Design the housing of a 140 mm fan, 25 mm deep. Heights are from its rear (outlet) face, on the axis.

- Wheel: blade tips at radius 66.3; the rotor fills 6.4 to 24.8 mm and runs at 1,500 rpm.
- Bearing: bush 8 x 12 mm, from 5.6 to 17.6 mm. Below it a loose washer, 6 x 0.5 mm, and a thrust pad, 4.1 x 0.5 mm, at 2.4 mm. Above it a pressed cap, 8.96 mm in diameter and 1.6 mm high.
- Motor: board 41 mm in diameter, from 4.4 to 5.4 mm, with an edge notch of 3.6 mm at radius 21.2; stator bore 11.1 mm above it.
- Lead: four 1.2 mm wires side by side, out to the rim.
- Label: 44.6 mm in diameter and 0.2 mm thick, with a 5.4 mm hole in its middle, glued to the hub's rear face.
- Holes: 4.3 mm on a 105 mm square, where clips pull 5 N. Rubber pads, 1 mm thick, sit at the corners of both faces.

Flame class V-0, air to 60 °C. 40,000 a year.

Ring, struts, hub and bearing tube in one moulding keep the wheel centred, so this is one piece of PBT-GF30 V-0. Glass fibre keeps it stiff in warm air.

The throat is narrowest at radius 67.1, which leaves 0.8 mm to the blades. That waist lies 4 mm up, level with the tops of the four curved struts, and the mould parts there. The throat opens to 69.6 at both faces. Corner flanges about 3.5 mm thick carry the holes, and four slides form the room between them.

A drafted tube cannot grip a bush evenly. Its wall therefore stays clear at 8.2 mm or more, and six straight pointed ribs reach in to 7.8 mm, so each bites 0.1 mm. Six more ribs outside centre the stator, and a 3.2 mm peg keys the board.

The lower strut is wider and holds the lead in an open channel 6 mm wide, under three small tabs. Pad recesses are 0.3 mm deep.

The model, in CadQuery:

```python
"""Fan frame."""

from math import cos, radians, sin, sqrt, tan
import cadquery as cq

FAN_T = 25
RING_D = 140.8
FLATS = 136
FLAT_END = 43.5
CORNER_R = 3
HOLE_PITCH, HOLE_D = 105, 4.3
THROAT_R, THROAT_DRAFT, BELL_R, BELL_H = 67.1, 1, 69.6, 4
FLANGE_T, FLANGE_STEP, FLANGE_DRAFT = 2.9, 0.7, 1.5
RIB_T, RIB_PITCH, RIB_INSET, RIB_DEPTH, RIB_DRAFT = 1.2, 14, 1.5, 12, 1
PAD_SINK = 0.3
PAD_EDGE = 64.3
PAD_GAP = 0.4
RECESS = PAD_EDGE + PAD_GAP
CHAMFER_AT = (FLATS / 2 + FLAT_END) / sqrt(2)
STRUT_CENTRE, STRUT_R, STRUT_W, STRUT_H, STRUT_FROM, STRUT_SWEEP = (-83.5, 15), 104, 5.6, BELL_H, -56, 42
CHANNEL_R, CHANNEL_W, CHANNEL_H, CHANNEL_WALL = 100.8, 6, 2.6, 1.3
CHANNEL_SWEEP = 29.5  # its roof and inner wall stop short of the hub: the lead, with motor and plug on it, slips in sideways there
GAP_R, GAP_ANGLE, GAP_L = 98.5, -21.5, 12  # the lead leaves the hub by a gap in its wall, open toward the intake
TAB_T, SHUT_OFF = 1, 4
TABS = [(-37, 1.5, 4, 5), (-30.5, -2.6, 2, 5), (-44.5, -2.6, 2, 4)]  # angle along the channel, offset, width, length
LIP_FROM, LIP_TO, LIP_Y = -31, -22.6, -66.9  # a lip on the frame's edge closes the channel's end, but for a slit
HUB_D, HUB_FLOOR, HUB_WALL = 47.5, 2.4, 1.8
LABEL_D, LABEL_T, LABEL_EYE_D, LABEL_GAP = 44.6, 0.2, 5.4, 0.2
TUBE_D, TUBE_TOP, SHOULDER_D, WELL_D, DRAFT = 11, 19.2, 12.6, 4.4, 0.05
BUSH_L = 12
BUSH_Z = 5.6
BUSH_ROOM = 8.2
BUSH_MOUTH = 8.44
CRUSH_RIBS, CRUSH_RIB_R, BUSH_SEAT = 6, 0.6, 7.8  # straight pointed ribs grip the bush; the drafted wall between them stays clear
POCKET_D, POCKET_H = 6.7, 0.6  # the washer floats here, and spreads over the shaft's tip
WASHER_Z, BUSH_TOP = BUSH_Z - POCKET_H, BUSH_Z + BUSH_L
OIL_COVER_SEAT = 8.9
BOARD_T = 1
BOARD_Z = 4.4
PEG_Y = 21.2
PEG_D = 3.2
STATOR_BORE = 11.1
STATOR_Z = 4.1
STATOR_STACK = 6


def polar(r, angle):
    return cq.Vector(r * cos(radians(angle)), r * sin(radians(angle)), 0)


def revolved(points, angle=360):
    """A profile of (radius, z) points, turned about the z axis."""
    return cq.Workplane("XZ").polyline(points).close().revolve(angle, (0, 0, 0), (0, 1, 0))


def fan_outline():
    a, b = FLATS / 2, FLAT_END
    return cq.Workplane("XY").polyline([(a, -b), (a, b), (b, a), (-b, a), (-a, b), (-a, -b), (-b, -a), (b, -a)]).close()


def corner_pocket():
    """The room between the flanges at one corner, which a slide leaves along +x, with two ribs and a step behind each pad."""
    near, far, slope = FLATS / 2 - 13, CHAMFER_AT + 1, tan(radians(FLANGE_DRAFT))
    rib_end = CHAMFER_AT - RIB_INSET

    def flange(x):
        return FLANGE_T + (far - x) * slope

    def step_size(x):
        return 2 * (RECESS * sqrt(2) - x), 2 * (flange(x) + FLANGE_STEP)

    pocket = (
        cq.Workplane("XZ")
        .polyline([(near, flange(near)), (far, FLANGE_T), (far, FAN_T - FLANGE_T), (near, FAN_T - flange(near))])
        .close()
        .extrude(FLAT_END, both=True)
    )
    for z in (0, FAN_T):
        step = (
            cq.Workplane("YZ", origin=(near, 0, z))
            .rect(*step_size(near))
            .workplane(offset=rib_end - near)
            .rect(*step_size(rib_end))
            .loft()
        )
        pocket = pocket.cut(step)
    ribs = (
        cq.Workplane("YZ", origin=(rib_end, 0, 0))
        .rarray(RIB_PITCH, 1, 2, 1)
        .rect(RIB_T, 3 * FAN_T)
        .extrude(-RIB_DEPTH, taper=-RIB_DRAFT)
    )
    return pocket.cut(ribs)


def frame_shell():
    """The ring with its two flanges; the throat is narrowest at the struts' tops, where the mould parts."""
    throat_top = THROAT_R + (FAN_T - 2 * BELL_H) * tan(radians(THROAT_DRAFT))
    shell = fan_outline().extrude(FAN_T).edges("|Z").fillet(CORNER_R)
    pocket = corner_pocket()
    for angle in (45, 135, 225, 315):
        shell = shell.cut(pocket.rotate((0, 0, 0), (0, 0, 1), angle))
    shell = shell.union(cq.Workplane("XY").circle(RING_D / 2).extrude(FAN_T))
    return shell.cut(revolved([
        (0, 0), (BELL_R, 0), (THROAT_R, BELL_H), (throat_top, FAN_T - BELL_H), (BELL_R, FAN_T), (0, FAN_T),
    ]))


def strut_bar(inner, outer, height, lean, start=STRUT_FROM, sweep_angle=STRUT_SWEEP):
    """A curved bar along the lower strut, between two radii at its top; its rear face is narrower by lean a side."""
    bar = revolved([(inner + lean, 0), (outer - lean, 0), (outer, height), (inner, height)], sweep_angle)
    return bar.rotate((0, 0, 0), (0, 0, 1), start).translate(STRUT_CENTRE)


def strut_plane(r, angle):
    """A plane on the rear face, at a polar place about the strut's centre, with x pointing outward."""
    return cq.Plane(cq.Vector(*STRUT_CENTRE, 0) + polar(r, angle), polar(1, angle), cq.Vector(0, 0, 1))


def tab_places():
    """Place, width and length of each tab that keeps the lead in its channel."""
    return [(strut_plane(CHANNEL_R + offset, angle), w, l) for angle, offset, w, l in TABS]


def lip_bar(bottom, top, margin=0):
    """A bar from the lip outward, along the way of that corner's slide."""
    ends = [cq.Vector(LIP_TO + 2 * margin, LIP_Y + margin, 0), cq.Vector(LIP_FROM, LIP_Y + margin, 0)]
    return (
        cq.Workplane("XY", origin=(0, 0, bottom))
        .polyline(ends + [end + polar(FLATS, 225) for end in reversed(ends)])
        .close()
        .extrude(top - bottom)
    )


def lip_window():
    return lip_bar(TAB_T, BELL_H, 0.05)


def shut_off_block(place, w, l, bottom, top):
    """A block with sharp corners that widens upward by the shut-off angle on each side."""
    growth = 2 * (top - bottom) * tan(radians(SHUT_OFF))
    return (
        cq.Workplane(place)
        .workplane(offset=bottom)
        .rect(w, l)
        .workplane(offset=top - bottom)
        .rect(w + growth, l + growth)
        .loft(ruled=True)
    )


def frame_hollows():
    """What the intake side's steel forms below the struts' tops: the board's room, the lead's gap, and a window over each tab."""
    top = BOARD_Z + BOARD_T
    hollows = (
        cq.Workplane("XY", origin=(0, 0, HUB_FLOOR))
        .circle(HUB_D / 2 - HUB_WALL - 0.3)
        .extrude(top - HUB_FLOOR, taper=-SHUT_OFF)
    )
    gap = shut_off_block(strut_plane(GAP_R, GAP_ANGLE), CHANNEL_W, GAP_L, HUB_FLOOR, top)
    peg = cq.Solid.makeCone(PEG_D / 2, PEG_D / 2 - 2 * DRAFT, top - HUB_FLOOR, cq.Vector(0, PEG_Y, HUB_FLOOR))
    hollows = hollows.union(gap).cut(cq.Workplane(obj=peg))
    for place, w, l in tab_places():
        hollows = hollows.union(shut_off_block(place, w + 0.2, l + 0.2, TAB_T, top))
    return hollows


outer = STRUT_R + STRUT_W / 2
strut = strut_bar(outer - STRUT_W, outer, STRUT_H, 0.4)
spider = strut
for angle in (90, 180, 270):
    spider = spider.union(strut.rotate((0, 0, 0), (0, 0, 1), angle))
spider = spider.union(
    strut_bar(CHANNEL_R - CHANNEL_W / 2 - CHANNEL_WALL - 0.2, STRUT_R, STRUT_H, 0.2, sweep_angle=CHANNEL_SWEEP)
)
spider = spider.intersect(cq.Workplane("XY").circle(BELL_R + 0.1).extrude(STRUT_H))

channel = strut_bar(
    CHANNEL_R - CHANNEL_W / 2 + 0.2, CHANNEL_R + CHANNEL_W / 2 - 0.2, CHANNEL_H, -0.2, STRUT_FROM - 3, STRUT_SWEEP + 3
)
for place, w, l in tab_places():
    channel = channel.cut(cq.Workplane(place).box(w, l, TAB_T, centered=(True, True, False)))
channel = channel.cut(lip_bar(0, TAB_T))

frame = frame_shell()
for z in (0, FAN_T):  # recesses of the pads
    frame = frame.cut(cq.Workplane("XY", origin=(0, 0, z)).box(2 * RECESS, 2 * RECESS, 2 * PAD_SINK))
frame = frame.cut(cq.Workplane("XY").rarray(HOLE_PITCH, HOLE_PITCH, 2, 2).circle(HOLE_D / 2).extrude(FAN_T))
frame = frame.union(spider).cut(channel).cut(lip_window())

hub = revolved([
    (0, 0), (HUB_D / 2 - 0.1, 0), (HUB_D / 2, STRUT_H), (HUB_D / 2 - 0.1, BOARD_Z + BOARD_T), (0, BOARD_Z + BOARD_T),
])
frame = frame.union(hub).cut(frame_hollows())

label_recess = (
    cq.Workplane("XY")
    .circle(LABEL_D / 2 + LABEL_GAP)
    .circle(LABEL_EYE_D / 2 - LABEL_GAP)
    .extrude(LABEL_T)
)
frame = frame.cut(label_recess)

bearing_tube = revolved([
    (WELL_D / 2, HUB_FLOOR), (SHOULDER_D / 2, HUB_FLOOR), (SHOULDER_D / 2 - DRAFT, BOARD_Z), (TUBE_D / 2, BOARD_Z),
    (TUBE_D / 2 - 3 * DRAFT, TUBE_TOP), (OIL_COVER_SEAT / 2, TUBE_TOP), (OIL_COVER_SEAT / 2, BUSH_TOP),
    (BUSH_MOUTH / 2, BUSH_TOP), (BUSH_ROOM / 2, BUSH_Z), (POCKET_D / 2, BUSH_Z), (POCKET_D / 2, WASHER_Z),
    (WELL_D / 2 + DRAFT, WASHER_Z),
])
frame = frame.union(bearing_tube)

bush_ribs = (
    cq.Workplane("XY", origin=(0, 0, BUSH_Z))
    .polarArray(BUSH_SEAT / 2 + CRUSH_RIB_R, 0, 360, CRUSH_RIBS)
    .polygon(4, 2 * CRUSH_RIB_R)
    .extrude(BUSH_L)
)
stator_ribs = (  # these centre the stator
    cq.Workplane("XY", origin=(0, 0, BOARD_Z))
    .polarArray(STATOR_BORE / 2 - CRUSH_RIB_R, 180 / CRUSH_RIBS, 360, CRUSH_RIBS)
    .polygon(4, 2 * CRUSH_RIB_R)
    .extrude(BOARD_T + STATOR_Z + STATOR_STACK)
)
frame = frame.union(bush_ribs).union(stator_ribs)

result = frame
```
